On the rim of a robot tool changer, a sliding aluminium latch block needs a rail that also holds its spring and stops its travel. Measured from the changer's axis, the aluminium body has its rim at 25 mm, a 6 mm bore to a flat seat at 24 mm, and then an M4 thread with full depth to 15.1 mm. The block slides on the rail with a 6 mm bore; its 7.5 mm spring starts at 38 mm and must be 12 mm long at rest, and a 9.2 mm bore, which steps down to the spring's 7.8 mm bore at 49 mm, has to be caught after 1 mm of outward pull. The rail goes in last, from outside, and can only be turned from its outer end; the worst load is a 150 N sideways knock on the block's tip at 57.5 mm. 1,000 a year.

The knock sets the material: 150 N × 33.5 mm is 5.0 N·m at the seat, or 242 MPa in a 5.96 mm shank. I turn it from 420 bar bought quenched and tempered, with a yield of 600 MPa, so nothing is hardened afterwards.

The shank is 26 mm long, which puts the underside of the head at 50 mm, where the spring and the 1 mm stop need it. The head is 9 mm across: wider than the spring and its 7.8 mm bore, and free in the 9.2 mm bore.

The shoulder pulls up against the seat, so the thread works mainly in tension. Its 3 mm relief is the weak spot: 5.0 N·m over the 2.78 mm shoulder radius is 1.8 kN, or about 256 MPa, as long as the shoulder stays tight. The thread ends 7.8 mm below the shoulder, short of the tapped depth. A 3 mm hexagon is broached into the head for a key, and a small centre in the thread's end supports turning. In a plain 90° cone, a 60° lathe centre would bear only on its tip, so this is a 60° centre hole, 1.6 mm across. The lathe centre's tip reaches up to 1.4 mm deep, and the 0.8 mm pilot, drilled to 1.7 mm, clears it.

CAD program (build123d, mm):

```python
"""Latch post. z = 0 is its shoulder, 24 mm from the changer's axis, and z runs outward to the head."""

import math
from build123d import *

MOUTH = 0.2  # chamfer of the shank at its shoulder, and at the mouth of a hole unless told
LEAD_IN = 0.4  # chamfer round the head's outer end
DRILL_POINT = 140
POST_D = 5.96
POST_L = 26
POST_THREAD, POST_THREAD_L, POST_CENTRE = 4, 7.8, 1.6
POST_PILOT, POST_PILOT_DEPTH = 0.8, 1.7  # clears the tip of the lathe centre
CENTRE_ANGLE, CENTRE_POINT = 60, 118  # of a centre drill
POST_RELIEF_D, POST_RELIEF_W = 3, 1.5
POST_HEAD_D, POST_HEAD_T = 9, 4
POST_KEY, POST_KEY_DEPTH, POST_KEY_DRILLED = 3, 2.5, 3.2  # for an ISO 2936 key


def turned(points):
    """The half section of a round part, as (radius, z)."""
    with BuildSketch(Plane.XZ) as half:
        Polygon(*points, align=None)
    return half.sketch


def stepped_hole(*steps, mouth=MOUTH, lead=45, point=None):
    """A hole down from z = 0, as steps of (diameter, depth), with a chamfer at its mouth and a flat floor or a drill's point."""
    r, wide = steps[0][0] / 2, mouth * math.tan(math.radians(lead))
    points = [(0, 1), (r + wide, 1), (r + wide, 0), (r, -mouth)] if mouth else [(0, 0), (r, 0)]
    for (d, depth), (next_d, _) in zip(steps, steps[1:]):
        points += [(d / 2, -depth), (next_d / 2, -depth)]
    d, depth = steps[-1]
    points += [(d / 2, -depth), (0, -depth - (d / 2 / math.tan(math.radians(point / 2)) if point else 0))]
    with BuildPart(mode=Mode.PRIVATE) as hole:
        revolve(turned(points), Axis.Z)
    return hole.part


def cut(places, hole):
    with Locations(*places):
        add(hole, mode=Mode.SUBTRACT)


def hexagon(across, z):
    with BuildSketch(Plane.XY.offset(z)) as socket:
        RegularPolygon(across / 2, 6, major_radius=False)
    return socket.sketch


r, head, thread, relief, top = POST_D / 2, POST_HEAD_D / 2, POST_THREAD / 2, POST_RELIEF_D / 2, POST_L + POST_HEAD_T
with BuildPart() as post:
    revolve(turned([(0, -POST_THREAD_L), (relief, -POST_THREAD_L), (thread, thread - relief - POST_THREAD_L), (thread, -POST_RELIEF_W), (relief, -POST_RELIEF_W), (relief, 0),
                    (r - MOUTH, 0), (r, MOUTH), (r, POST_L), (head, POST_L), (head, top - LEAD_IN), (head - LEAD_IN, top), (0, top)]), Axis.Z)
    cut([(0, 0, top)], stepped_hole((POST_KEY, POST_KEY_DRILLED), mouth=0, point=DRILL_POINT))
    extrude(hexagon(POST_KEY, top), -POST_KEY_DEPTH, mode=Mode.SUBTRACT)
    # Centre hole in the thread's end
    cut([Pos(0, 0, -POST_THREAD_L) * Rot(180, 0, 0)], stepped_hole((POST_PILOT, POST_PILOT_DEPTH), mouth=(POST_CENTRE - POST_PILOT) / 2 / math.tan(math.radians(CENTRE_ANGLE / 2)), lead=CENTRE_ANGLE / 2, point=CENTRE_POINT))

result = post.part
```
